The lower end of a small steel water bottle, used as a vapour source for a vacuum process, is open after machining. This part closes it for good.
- Bottle's end: 24 mm outside, 20 mm bore, with a 0.4 mm chamfer inside; 316L stainless steel.
- The joint must be vacuum tight and leave no crevice inside, where water could stay behind and leak out slowly under vacuum.
- Pressure: from vacuum inside to 8 bar above the surroundings, with water at 175 °C.
- A heating jacket slides over the bottle from below, so nothing may stand out beyond 24 mm.
- There are 44 mm of free height under the bottle.
- 40 a year.

The crevice decides the shape. A deep plug would centre well but leave a narrow ring of trapped water behind the weld. I give the disc a spigot only 1 mm high, of which 0.5 mm has the full 19.9 mm diameter. It centres the disc in the bore with 0.05 mm of play, and the seam melts right through it.

The disc is 24 mm in diameter, flush with the bottle, and 2 mm thick at the rim, like the wall it is welded to, so both sides melt alike. Held at its rim, at 8 bar it carries about 0.75 × 0.8 × (10 / 2)² = 15 MPa, little for 316L. The outer edge is chamfered by 0.5 mm, which helps the jacket over it.

It is turned from bar in the bottle's own 316L, which suits the weld, and electropolished so that the wetted face is as clean as the rest.

CAD program (build123d, mm):

```python
"""Bottle base. The seam melts through its short spigot, and leaves no crevice."""

from build123d import *

BOTTLE_D = 24
BOTTLE_BORE = 20
BOTTLE_BASE = 2


def outline(*points):
    """A polygon; a third number rounds that corner."""
    with BuildSketch() as sketch:
        Polygon(*[p[:2] for p in points], align=None)
        for u, v, radius in (p for p in points if len(p) == 3):
            fillet(sketch.vertices().sort_by_distance((u, v, 0))[0], radius)
    return sketch.sketch


def turned(*profile, mode=Mode.ADD):
    """Revolves a profile of (diameter, z) about z."""
    revolve(Plane.XZ * outline(*[(d / 2, *rest) for d, *rest in profile]), Axis.Z, mode=mode)


spigot = BOTTLE_BORE - 0.1
with BuildPart() as base:
    turned((0, -BOTTLE_BASE), (BOTTLE_D - 1, -BOTTLE_BASE), (BOTTLE_D, 0.5 - BOTTLE_BASE), (BOTTLE_D, 0), (spigot, 0),
           (spigot, 0.5), (spigot - 1, 1), (0, 1))

result = base.part
```
